A drive motor and its reducer must stay dry at 50 m depth, with 5 bar outside, and this part encloses them. They are up to 114 mm in diameter and end 282 mm from the can's outer end face; behind them a slack lead needs about 40 mm. Each end is closed by a spigot of 121.9 mm diameter, up to 26 mm long, with two 3.5 mm O-rings centred 8 and 17 mm from its root in grooves of 116.5 mm floor diameter. Four 6 mm tie rods on a 136 mm circle pass outside and clamp the ends. The water may be brackish. We build 40 a year.

The can is a length of 127 × 4 tube in 316, 322 mm long, with only its ends machined. It clears the tie rods by 1.5 mm and the reducer by 2.5 mm.

Outside pressure could buckle it: 2E/(1−ν²) × (4/127)³ is about 130 bar, far above 5.

Each end is bored to 122 mm for 28 mm, which squeezes the cords from 3.5 to 2.75 mm, or 21%. Tube to ISO 1127 D3/T3 may have a bore of up to about 120.8 mm, so a 122 mm seat cleans up in any delivery. The wall there is 2.5 mm nominal, and the hoop stress 0.5 × 63.5 / 2.5 = 13 MPa.

The mouth opens at 20° to 124.4 mm, 0.9 mm wider than the O-rings, so they slide in without being cut. The lead-in ends before the first groove.

CAD program (OpenSCAD, mm):

```openscad
// Motor can.

$fn = 192;

can_d = 127;
can_bore = 119;
can_seat = 122;
can_length = 322;
seat_length = 28;
lead_in = [1.2, 3.3];                   // 20 degrees, to a mouth 0.9 wider than the O-rings

half = [
    [can_d, 0],
    [can_seat + 2 * lead_in[0], 0],
    [can_seat, lead_in[1]],
    [can_seat, seat_length],
    [can_bore, seat_length + (can_seat - can_bore) / 2]
];

// A turned body from its [diameter, z] corners.
module turned(profile) {
    rotate_extrude()
        polygon([for (p = profile) [p[0] / 2, p[1]]]);
}

turned(concat(
    half,
    [for (i = [len(half) - 1 : -1 : 0]) [half[i][0], can_length - half[i][1]]]
));
```
